Needed: 5,000 a year of the end piece that joins a valve's plunger to its crank. The plunger is free to turn, and its end is tapped M16 × 1.5, 12.5 mm deep. From that end face, a hardened 4 mm crank pin crosses the axis at 21.3 mm. It pushes the plunger 11.3 mm along with up to 310 N while it wanders sideways between 0.45 mm on one side of the axis and 1.8 mm on the other. The housing leaves a 20 mm opening for the first 2.8 mm, then a 12 mm round-ended pocket to 26.3 mm. The joint is greased and works hundreds of times a shift. The tapped hole opens into a chamber in the plunger that holds air at up to 13.8 bar, and this piece must close it airtight.

A hardened pin sliding under load would wear brass, so this piece is 42CrMo4, turned from bar already tempered to 30 HRC and then zinc plated. No heat treatment is needed after machining.

The pin works in a cross slot 4.1 mm wide, which leaves 0.1 mm of play. The slot is 8.2 mm long, so the pin can move 2.1 mm to either side, against 1.8 mm needed. The shank is 11 mm in diameter with a ball end reaching 25.8 mm, which follows the pocket with 0.5 mm to spare. The working push goes into the solid shank behind the slot. The thin tip beyond it is loaded only when the plunger is dragged back.

An M16 thread with a 3 mm relief and a 17.5 mm head, 1.5 mm thick, screws into the plunger. It is screwed home with thread locker on clean, dry threads, which seals the air chamber and keeps the nose from working loose. The slot needs no set angle, because plunger and nose turn together to suit the pin.

The part in FreeCAD (millimetres):

```python
"""Plunger nose."""

from math import cos, radians

import FreeCAD as App
import Part
from FreeCAD import Vector

BODY_L = 101.6
END = BODY_L / 2
SHAFT_AT = (15, 8.8)
CRANK_R = 10.6
CRANK_ANGLE = -52
SHAFT_X = END + SHAFT_AT[0]
PIN_X = SHAFT_X + CRANK_R * cos(radians(CRANK_ANGLE))
LAND_END = 51
PLUG_D = 16
PLUG_L = 10
NECK_D = 13.7
NECK_W = 3
PLUG_HEAD = 17.5
PLUG_T = 1.5
NOSE_D = 11
NOSE_X = 71.3
SLOT_L = 8.2
SLOT_W = 4.1


def turned(profile):
    """A solid of revolution about z from (radius, z) points."""
    points = [Vector(r, 0, z) for r, z in profile]
    face = Part.Face(Part.makePolygon(points + points[:1]))
    return face.revolve(Vector(0, 0, 0), Vector(0, 0, 1), 360)


def plug():
    """Head and thread that close a chamber of the plunger."""
    r, neck, head = PLUG_D / 2, NECK_D / 2, PLUG_HEAD / 2
    return turned([(0, -PLUG_L), (neck, -PLUG_L), (r, r - neck - PLUG_L), (r, -NECK_W), (neck, -NECK_W), (neck, 0), (head, 0), (head, PLUG_T), (0, PLUG_T)])


def slot():
    """Slot for the crank pin, through the nose along x."""
    x, z = -NOSE_D, PIN_X - LAND_END
    r = SLOT_W / 2
    y = SLOT_L / 2 - r
    a, b = Vector(x, -y, z - r), Vector(x, y, z - r)
    c, d = Vector(x, y, z + r), Vector(x, -y, z + r)
    outline = Part.Wire([
        Part.LineSegment(a, b).toShape(),
        Part.Arc(b, Vector(x, y + r, z), c).toShape(),
        Part.LineSegment(c, d).toShape(),
        Part.Arc(d, Vector(x, -y - r, z), a).toShape(),
    ])
    return Part.Face(outline).extrude(Vector(2 * NOSE_D, 0, 0))


nose = Part.makeCylinder(NOSE_D / 2, NOSE_X - LAND_END)
tip = Part.makeSphere(NOSE_D / 2, Vector(0, 0, NOSE_X - LAND_END), Vector(0, 0, 1), 0, 90, 360)
nose = nose.multiFuse([tip, plug()]).removeSplitter()
nose = nose.cut(slot())

result = nose
Part.show(result)
```
